Under a glass sample chip lies a warm floor, which holds the chip at 30 °C while a lens reads it from below. Spilt buffer must stay on top. 1,000 a year.

Origin: on the lens axis, at the top of the mounting plate (mm).
- The chip's glass, 17.5 square and centred, rests at z 12.5. The carrier round it reaches down to z 10.2 and must not touch.
- A foam seal presses on a flat face at z 10, between the rectangles x −30 to 19, y −32 to 24 and x −33 to 22, y −35 to 27.
- Lens barrel: 10 across, tip up to z 10.8, moving ±1 in x. The glass needs a clear opening of 8.
- Foil heater, 8 W, 38 x 20, underneath at x −24.5 to 13.5, y −29 to −9; its sensor hangs 3.8 down.
- M3 screws come from below, through 2 mm spacers, at x −29 and 18, y −29 and 16.

Heat has to spread evenly from a foil at one side, and the sealing face must be flat. I mill the plate from aluminium 6061 and anodise it black against stray light. At about 56 g it stores 50 J/K, so 8 W lifts it from 20 to 30 °C in about 63 s, before losses.

The plate measures 57 x 63 mm and covers the whole seal. Its floor lies at z 10. In the middle a 17 mm square pedestal rises to 12.5 and carries the glass, so the carrier hangs 0.2 mm clear.

The only opening is on top of that pedestal, 2.5 mm above the floor: 8 mm wide at the glass and 13 mm below it. The barrel keeps 0.5 mm of side clearance at the ends of its travel.

Underneath, two rails 3 mm high leave a channel 40 mm wide for the foil and its sensor. The screw threads are blind, so they can't leak.

CAD program (build123d, mm):

```python
"""Heater plate. The floor of the chip pocket. It is screwed from below, and its one opening lies on top of the pedestal that carries the chip's glass. The brief's origin, on the lens axis at the top of the mounting plate, lies at (27, 64, -5) here."""

import math
from build123d import *

DRAFT = 0.6
WELL_X = 27
WELL_Y = 64
GLASS_Z = 246.5
HEATER, HEATER_Z, HEATER_TOP = (-7, 50, 28.5, 91.5), 239, 244
HEATER_FOOT = 236
HEATER_RAIL = 8.5
HEATER_SCREWS = [(x, y) for x in (-2, 45) for y in (35, 80)]
LOW = (Align.CENTER, Align.CENTER, Align.MIN)
CUT = Mode.SUBTRACT
TAP_DRILL = {2: 1.6, 2.5: 2.05, 3: 2.5, 4: 3.3, 5: 4.2}
PITCH = {2: 0.4, 2.5: 0.45, 3: 0.5, 4: 0.7, 5: 0.8}


def tan(degrees):
    return math.tan(math.radians(degrees))


def block(x0, x1, y0, y1, z0, z1, mode=Mode.ADD):
    with Locations(((x0 + x1) / 2, (y0 + y1) / 2, (z0 + z1) / 2)):
        Box(abs(x1 - x0), abs(y1 - y0), abs(z1 - z0), mode=mode)


def rect(x0, x1, y0, y1, radius=0, mode=Mode.ADD):
    with Locations(((x0 + x1) / 2, (y0 + y1) / 2)):
        if radius:
            RectangleRounded(abs(x1 - x0), abs(y1 - y0), radius, mode=mode)
        else:
            Rectangle(abs(x1 - x0), abs(y1 - y0), mode=mode)


def pad(x0, x1, y0, y1, start, end, draft=DRAFT, radius=0, plane=Plane.XY, mode=Mode.ADD):
    """A drafted rectangle that narrows from start to end."""
    with BuildSketch(plane.offset(start), mode=Mode.PRIVATE) as outline:
        rect(x0, x1, y0, y1, radius)
    extrude(outline.sketch, amount=end - start, taper=draft, mode=mode)


def pegs(spots, d, start, end, draft=0, plane=Plane.XY, mode=Mode.ADD):
    """Round bosses or holes, d across at start, that narrow toward end."""
    tip = d / 2 - abs(end - start) * tan(draft)
    way = plane.z_dir * math.copysign(1, end - start)
    with Locations(*[Plane(plane.from_local_coords((*spot, start)), plane.x_dir, way).location for spot in spots]):
        if draft:
            Cone(d / 2, tip, abs(end - start), align=LOW, mode=mode)
        else:
            Cylinder(d / 2, abs(end - start), align=LOW, mode=mode)


def taps(spots, d, start, end, plane=Plane.XY):
    """Blind tapped holes: the thread runs to end, the drill three pitches further."""
    pegs(spots, d, start, end, plane=plane, mode=CUT)
    pegs(spots, TAP_DRILL[d], start, end + math.copysign(3 * PITCH[d], end - start), plane=plane, mode=CUT)


thick, seat, foot = HEATER_TOP - HEATER_Z, GLASS_Z - HEATER_Z, HEATER_FOOT - HEATER_Z
with BuildPart() as plate:
    with BuildSketch(Plane.XY.offset(foot)):
        rect(*HEATER, 3)
    extrude(amount=thick - foot)
    block(HEATER[0] + HEATER_RAIL, HEATER[1] - HEATER_RAIL, *HEATER[2:], foot, 0, CUT)
    pad(WELL_X - 8.5, WELL_X + 8.5, WELL_Y - 8.5, WELL_Y + 8.5, thick, seat, 0, 1)
    pegs([(WELL_X, WELL_Y)], 8, 0, seat, mode=CUT)
    pegs([(WELL_X, WELL_Y)], 13, 0, seat - 1.2, mode=CUT)
    taps(HEATER_SCREWS, 3, foot, foot + 5)

result = plate.part
```
